Between the robot's flat lid and its turning neck there is a 10 mm gap, through which one sees the pan drive and can drop a screw into it. Fill the gap with a fixed trim piece on the lid.

Datum is the pan axis and the lid's top. The lid has a 31 mm hole there. A 28 mm round stem comes up through it and carries the neck's foot. The foot is 60 mm wide and 56 mm long, and its underside is 10 mm above the lid. The neck turns 90° each way. The lid's front edge lies 39 mm ahead of the axis, and the last 8 mm of that is rounded.

Nothing loads the piece beyond a cleaning cloth. It is seen from close by and matches white painted covers. We build 100 robots a year.

Nothing loads this piece, so it only has to fill the gap without touching the neck. PETG, filament-printed flat on the bed, needs no supports. It is then sanded and painted like the covers round it.

It is 9 mm high and leaves 1 mm under the turning foot. The hole is 31 mm like the lid's, 1.5 mm clear of the stem all round.

Outside it measures 76 x 62 mm with 5 mm corners. With the neck straight, that shows a step of 8 mm at the sides and 3 mm front and back. Turned through 90°, the foot is 60 mm long and still lies inside the 62 mm. The front edge ends just where the lid begins to round off, so the whole underside is a flat face for glue.

A 0.8 mm chamfer breaks the upper outside edge.

The model, in CadQuery:

```python
"""Neck collar."""

import cadquery as cq

NECK_OUTPUT_D = 28
COLLAR_W, COLLAR_L, COLLAR_H = 76, 62, 9

collar = (
    cq.Workplane("XY")
    .box(COLLAR_W, COLLAR_L, COLLAR_H, centered=(True, True, False))
    .edges("|Z")
    .fillet(5)
    .faces(">Z")
    .edges()
    .chamfer(0.8)
    .faces(">Z")
    .workplane(origin=(0, 0, COLLAR_H))
    .hole(NECK_OUTPUT_D + 3)
)

result = collar
```
